Two mirrored pieces enclose the core of a prize crane's hanging head, and this is the right one: it ties an upper block to a lower block and shows through coloured, transparent covers, so it should throw light back. Below the cap, the blocks fill 0 to 14 mm and 76.5 to 93.5 mm; both are 18 mm wide and 30.4 mm deep, and each has an M3 thread in its right side, 6.5 mm behind the centre, at 6 and 88 mm. The covers lie 16 mm in front of and behind the axis on 7 mm round spacers, which stand on the blocks' centre lines at the same two heights and must stay free; the pair carries up to 25 N along the core, and 300 right-hand pieces are needed a year.

25 N is nothing for sheet metal, so looks and weight decide: 0.5 mm stainless 304, polished, which needs no coating and reflects well. It is laser cut and folded into a channel.

The web lies on the blocks' right sides, with a 3.4 mm hole for each screw. The flanges are 32 mm apart outside, so they just reach the covers. They stop 0.3 mm short of the middle, which leaves a 0.6 mm seam to the other half and lets both close without touching.

The spacers need gaps. At the upper block an 8 mm hole is centred on the seam, so each flange has half of it as a notch. At the lower block I end the flanges 79.5 mm down, 5 mm above the spacers, and only the web runs on to 93.5 mm. Its tail is 30 mm wide, inside the bends, with rounded corners.

CAD program (build123d, mm):

```python
"""Right channel. x right, y back, z up from the middle of the cap's top; depths below the cap count from its underside, z = -3."""

import math
from build123d import *

SHEET, BEND_R = 1.5, 1  # only defaults of the functions below: this sheet is CORE_T thick, and so is its inside bend radius
CLEAR_M3 = 3.4
CAP_T = 3
CORE_W, CORE_D, CORE_T, CORE_END, CORE_FLANGE_END, CORE_SEAM = 19, 32, 0.5, -96.5, -82.5, 0.6
HEAD_SCREW_Z, SIDE_SCREW_Y, CORE_NOTCH_D = (-9, -91), 6.5, 8


def polar(r, angle, about=(0, 0)):
    return about[0] + r * math.cos(math.radians(angle)), about[1] + r * math.sin(math.radians(angle))


def heading(a, b):
    return math.degrees(math.atan2(b[1] - a[1], b[0] - a[0]))


def level(z):
    """Sketch plane (x, y) that faces up."""
    return Plane.XY.offset(z)


def front(y):
    """Sketch plane (x, z) that faces the front."""
    return Plane.XZ.offset(-y)


def side(x):
    """Sketch plane (y, z) that faces right."""
    return Plane.YZ.offset(x)


def outline(plane, corners):
    """A sketch through corners (u, v), or (u, v, radius) where one is rounded."""
    if sum(a[0] * b[1] - a[1] * b[0] for a, b in zip(corners, corners[1:] + corners[:1])) < 0:
        corners = corners[::-1]
    turns = []
    for before, corner, after in zip(corners[-1:] + corners, corners, corners[1:] + corners[:1]):
        at, radius = Vector(corner[:2]), sum(corner[2:])
        a, b = (Vector(before[:2]) - at).normalized(), (Vector(after[:2]) - at).normalized()
        half = math.radians(a.get_angle(b)) / 2
        run = radius / math.tan(half)
        turns.append((at + a * run, at + (a + b).normalized() * radius * (1 / math.sin(half) - 1), at + b * run) if radius else (at, at, at))
    edges = []
    for (start, middle, end), following in zip(turns, turns[1:] + turns[:1]):
        if (end - start).length > 1e-6:
            edges.append(Edge.make_three_point_arc(start, middle, end))
        if (following[0] - end).length > 1e-6:
            edges.append(Edge.make_line(end, following[0]))
    return plane * Face(Wire(edges))


def folded(plane, path, thickness=SHEET, radius=BEND_R):
    """The section of a bent sheet: one face follows the path, and the metal lies to its left."""
    ways = [heading(a, b) for a, b in zip(path, path[1:])]
    right, left = [], []
    for point, into, out in zip(path, ways[:1] + ways, ways + ways[-1:]):
        turn = (out - into + 180) % 360 - 180
        radii = (0, 0) if abs(turn) < 1e-6 else (radius + thickness, radius) if turn > 0 else (radius, radius + thickness)
        right.append((*point, radii[0]))
        left.append((*polar(thickness / math.cos(math.radians(turn / 2)), into + turn / 2 + 90, point), radii[1]))
    return outline(plane, right + left[::-1])


def holes(plane, points, d, depth=SHEET, point=False):
    """Holes from a face inward; point leaves the drill's cone."""
    tip = d / 2 / math.tan(math.radians(59)) if point else 0
    sunk(plane, points, [(d / 2, 0), (d / 2, depth), (0, depth + tip)])


def sunk(plane, points, profile):
    """Stepped or countersunk holes from a face inward, by their (radius, depth) profile."""
    tool = Solid.revolve(outline(Plane.XZ, [(0, 0), *[(r, -depth) for r, depth in profile]]), 360, Axis.Z)
    add([plane.location * Location(at) * tool for at in points], mode=Mode.SUBTRACT)


x, y, seam = CORE_W / 2, CORE_D / 2, CORE_SEAM / 2
web = y - 2 * CORE_T
with BuildPart() as part:
    extrude(folded(level(CORE_FLANGE_END), [(seam, -y), (x, -y), (x, y), (seam, y)], CORE_T, CORE_T), -CAP_T - CORE_FLANGE_END)
    extrude(outline(side(x - CORE_T), [(-web, CORE_FLANGE_END), (-web, CORE_END, 1), (web, CORE_END, 1), (web, CORE_FLANGE_END)]), CORE_T)
    holes(front(-y), [(0, HEAD_SCREW_Z[0])], CORE_NOTCH_D, CORE_D)
    holes(side(x), [(SIDE_SCREW_Y, z) for z in HEAD_SCREW_Z], CLEAR_M3, CORE_T)

result = part.part
```
